Between the two lifting beams of a pallet carrier lies a deck that covers the battery and both electrical bays. One fitter should be able to take it off with the beams down. x and y are from the vehicle's middle.

The beams' inner faces are at x ±111 up to y ±382, then run out to x ±136 at y ±550. The neighbouring decks begin 1 mm inside them. The deck rests on a plate with M4 threads at x ±88, y 0, and on ledges at both ends with M4 threads at y ±550, x 0 and ±90. From y ±340 to ±528 its long edges press on foam strips 12 mm wide, centred under the seams. Under the middle hatch's screws the plate has openings at least 12 mm across.

Three hatches lie on it: 96 x 560 in the middle, with M4 screws at y ±268, and two of 130 x 166 at y ±476, with screws at y ±402 and ±550. It carries only these. End panels limit its length to y ±565. Forty a year.

A flat sheet is all this asks for: 3 mm S235, laser cut and powder coated, with no bend to catch on the beams as it lifts out.

The outline follows the beams at 2 mm, so the deck is 218 mm wide in the middle and 268 mm at the ends. That leaves a 1 mm seam to its neighbours. Its edge lies on about half of the foam's width, and the neighbour's on the rest. It is 1,126 mm long.

Under the hatches are openings of 76 x 500 and 110 x 106 mm. Each hatch overlaps its opening by 10 mm along the sides and 30 mm at the ends, where the screws go. Four clinch nuts pressed into 5.4 mm holes give the hatches their threads, because 3 mm sheet is thin for a tapped M4. Eight 4.5 mm holes hold the deck down.

CAD program (build123d, mm):

```python
"""Centre deck. It lifts out between the lowered beams, and lays the battery and both electrical bays open."""

import math
from build123d import *

CLEAR = {3: 3.4, 4: 4.5, 5: 5.5, 6: 6.6, 8: 9, 10: 11}  # clearance holes, ISO 273
CLINCH_HOLE = 5.4
DECK_T = 3
DECK_Y = 563
DECK_GAP = 2  # the deck is in three; its seams follow the beams this far inside them
HATCH_R = 12
HATCH_LAP = 20
MID_HATCH = (96, 560)
END_HATCH, END_HATCH_Y = (130, 166), -476
MID_HATCH_HOLES = [(0, -268), (0, 268)]
END_HATCH_HOLES = [(0, -74), (0, 74)]
DECK_END_HOLES = [(x, END_HATCH_Y + END_HATCH_HOLES[0][1]) for x in (-90, 90)]
CENTRE_DECK_HOLES = [(88, 0)]
BEAM_X, BEAM_L, BEAM_W, BEAM_TIP, BEAM_TAPER = 175, 1100, 128, 78, 168


def moved(points, at, turn=0):
    c, s = math.cos(math.radians(turn)), math.sin(math.radians(turn))
    return [(at[0] + c * x - s * y, at[1] + s * x + c * y) for x, y in points]


def both(points):
    """The points, then the same ones half a turn round."""
    return [*points, *[(-x, -y) for x, y in points]]


def holes(d, points):
    """Round holes, to be taken out of a sketch."""
    with BuildSketch() as circles:
        with Locations(*points):
            Circle(d / 2)
    return circles.sketch


END_WALL_HOLES = [*DECK_END_HOLES, *moved(END_HATCH_HOLES[:1], (0, END_HATCH_Y))]
DECK_NUTS = MID_HATCH_HOLES + both(moved(END_HATCH_HOLES[1:], (0, END_HATCH_Y)))
BEAM_EDGE = [(BEAM_TIP / 2, -BEAM_L / 2), (BEAM_W / 2, BEAM_TAPER - BEAM_L / 2), (BEAM_W / 2, BEAM_L / 2 - BEAM_TAPER), (BEAM_TIP / 2, BEAM_L / 2)]


def between_beams(gap):
    """The strip between the beams in plan, from end to end of the deck and a gap away from them."""
    edge = [(BEAM_X - x - gap, y) for x, y in BEAM_EDGE]
    with BuildSketch() as strip:
        Polygon(*both([(edge[0][0], -DECK_Y), *edge, (edge[0][0], DECK_Y)]), align=None)
    return strip.sketch


with BuildPart() as deck:
    with BuildSketch():
        add(between_beams(DECK_GAP))
        # service openings under the hatches
        RectangleRounded(MID_HATCH[0] - HATCH_LAP, MID_HATCH[1] - 3 * HATCH_LAP, HATCH_R, mode=Mode.SUBTRACT)
        with Locations(*both([(0, END_HATCH_Y)])):
            RectangleRounded(END_HATCH[0] - HATCH_LAP, END_HATCH[1] - 3 * HATCH_LAP, HATCH_R, mode=Mode.SUBTRACT)
        add(holes(CLEAR[4], both(END_WALL_HOLES + CENTRE_DECK_HOLES)), mode=Mode.SUBTRACT)
        add(holes(CLINCH_HOLE, DECK_NUTS), mode=Mode.SUBTRACT)
    extrude(amount=DECK_T)

result = deck.part
```
